Each rotor motor of our spraying drone stands on a plate that closes the top of a round plastic housing. All positions are from the rotor's axis. The housing offers a seat 83.4 mm across and 2.5 mm deep, and four posts at (±25.5, ±25.5) mm bored for M3 screws. Dealers fit motors 69 to 92 mm across, with M4 screws from below on circles anywhere from 25 to 45 mm, and a shaft end that may stick out underneath by up to 15 mm diameter. Motor leads drop through to two openings in the cover below, 14 x 9.5 mm, centred 25 mm to either side across the arm. Thrust is 82 N upward. Expect rain and spray, and plan for 1,800 a year.

This is a flat piece whose work is all in its holes, so I rout it from 3 mm phenolic laminate, 83 mm across. In the 2.5 mm seat it stands 0.5 mm proud, and a motor wider than the plate clears the housing's rim.

Four radial slots, 4.3 mm wide, take M4 screws at any radius from 12.5 to 22.5 mm, which covers every circle asked for. A 17 mm centre hole clears the shaft. The M3 holes are countersunk so that the screw heads lie flush under the motor; 1.3 mm of straight hole remains below each.

Two windows match the cover's openings for the leads, and two more lie along the arm.

Treated as a plain disc held at the screws' 36 mm radius and pulled at 12.5 mm, the plate sees about 7 MPa at 82 N. That leaves room for the stress that the holes add.

CAD program (CadQuery, mm):

```python
"""Motor plate."""

import cadquery as cq

M3_HOLE = 3.4
MOTOR_PLATE_D = 83
MOTOR_PLATE_T = 3
MOTOR_SCREW = 25.5
SHAFT_HOLE, MOTOR_SLOT_FROM, MOTOR_SLOT_TO, MOTOR_SLOT_W = 17, 12.5, 22.5, 4.3  # takes M4 motor screws on circles of 25 to 45
WINDOW, WINDOW_X, WINDOW_Y, WINDOW_FILLET = (9.5, 14), 29, 25, 1.6


def corners(x, y):
    return [(x, y), (-x, y), (-x, -y), (x, -y)]


MOTOR_SCREWS = corners(MOTOR_SCREW, MOTOR_SCREW)


def windows(points, width, height):
    return (
        cq.Workplane("XY")
        .pushPoints(points)
        .rect(width, height)
        .extrude(MOTOR_PLATE_T)
        .edges("|Z")
        .fillet(WINDOW_FILLET)
    )


plate = (
    cq.Workplane("XY")
    .circle(MOTOR_PLATE_D / 2)
    .circle(SHAFT_HOLE / 2)
    .extrude(MOTOR_PLATE_T)
    .cut(windows([(0, WINDOW_Y), (0, -WINDOW_Y)], WINDOW[1], WINDOW[0]))
    .cut(windows([(WINDOW_X, 0), (-WINDOW_X, 0)], *WINDOW))
)

result = (
    plate.cut(
        cq.Workplane("XY")
        .polarArray((MOTOR_SLOT_FROM + MOTOR_SLOT_TO) / 2, 45, 360, 4)
        .slot2D(MOTOR_SLOT_TO - MOTOR_SLOT_FROM + MOTOR_SLOT_W, MOTOR_SLOT_W)
        .extrude(MOTOR_PLATE_T)
    )
    .copyWorkplane(cq.Workplane("XY", origin=(0, 0, MOTOR_PLATE_T)))
    .pushPoints(MOTOR_SCREWS)
    .cskHole(M3_HOLE, 2 * 3.36, 90)  # ISO 10642 M3
)
```
